A 32 kg robot arm has to be fixed to a table of slotted aluminium planks, and be put back on the same spot after service. Taking the arm's vertical axis as origin, its 194 mm square foot has four M10 bolts on a 160 mm square, which reach 16 mm below the foot, and two 8 mm pins at (87, 60) and (−87, −60), true within 0.03 mm. The table's slots run along x and take M6 nuts; two of them lie at y = −107 and y = 115. If the arm runs into its end stop, it twists the joint with 600 N m. The arm must come off without loosening what holds this part to the table. About 40 are made a year.

The M10 bolts need real thread and the pins need accurate holes, and slotted planks offer neither. So the part is a solid 6061-T6 plate, 250 x 250 x 22 mm, cut from a blank, faced on both sides, drilled and tapped.

The bolts engage 16 mm, 1.6 times their diameter, which suits aluminium. In the crash each one carries 600 / (4 × 0.113) = 1.3 kN.

Eight M6 screws hold the plate, four over each of the two slots. At about 138 mm mean radius each takes 600 / (8 × 0.138) = 0.54 kN. They lie just outside the foot, so the arm lifts off while the plate stays. Their heads are sunk 9 mm, below the surface.

The slots are not even about the arm's axis, so the bolt pattern sits 4 mm off the plate's centre. Two reamed 8 mm holes, 12 mm deep, hold the pins that bring the arm back to its place.

CAD program (OpenSCAD, mm):

```openscad
// Robot plate. The origin is the middle of its underside, and the arm's axis stands at x = 0, y = -4.

$fn = 96;
eps = 0.01;

ROBOT_AT = [-104, 215, 810];
CLEAR_6 = 6.6;

FOOT_BOLTS = 160;
FOOT_HOLES = [for (x = [-1, 1], y = [-1, 1]) [x * FOOT_BOLTS / 2, y * FOOT_BOLTS / 2]];
FOOT_DOWELS = [for (side = [-1, 1]) [87, 60] * side];
FOOT_DOWEL_D = 8;

STAND_TOP = 770;
PLANK = 18;  // thickness
TABLE = STAND_TOP + PLANK;
ROBOT_PLATE = [250, 250, ROBOT_AT[2] - TABLE];
ROBOT_PLATE_Y = 219;
ROBOT_PLATE_SCREWS = [for (x = [-112, -40, 40, 112], y = [-111, 111]) [x, y]];
ROBOT_PLATE_TAP_D = 10;
ROBOT_PLATE_SINK_D = 11;
ROBOT_PLATE_SINK_DEPTH = 9;
ROBOT_PLATE_DOWEL_DEPTH = 12;

module through_hole(d) {
    translate([0, 0, -eps])
        cylinder(d = d, h = ROBOT_PLATE[2] + 2 * eps);
}

// A flat-bottomed hole from the top face.
module flat_hole(d, depth) {
    translate([0, 0, ROBOT_PLATE[2] - depth])
        cylinder(d = d, h = depth + eps);
}

// A blind hole from the top face, with the drill's point below its full depth.
module blind_hole(d, depth) {
    r = d / 2;
    translate([0, 0, ROBOT_PLATE[2]])
        rotate_extrude()
            polygon([[0, eps], [r, eps], [r, -depth], [0, -depth - 0.36 * r]]);
}

difference() {
    translate([-ROBOT_PLATE[0] / 2, -ROBOT_PLATE[1] / 2, 0])
        cube(ROBOT_PLATE);

    translate([0, ROBOT_AT[1] - ROBOT_PLATE_Y, 0]) {
        for (m = FOOT_HOLES)
            translate(m) through_hole(ROBOT_PLATE_TAP_D);
        for (m = FOOT_DOWELS)
            translate(m) blind_hole(FOOT_DOWEL_D, ROBOT_PLATE_DOWEL_DEPTH);
    }

    for (m = ROBOT_PLATE_SCREWS)
        translate(m) {
            through_hole(CLEAR_6);
            flat_hole(ROBOT_PLATE_SINK_D, ROBOT_PLATE_SINK_DEPTH);
        }
}
```
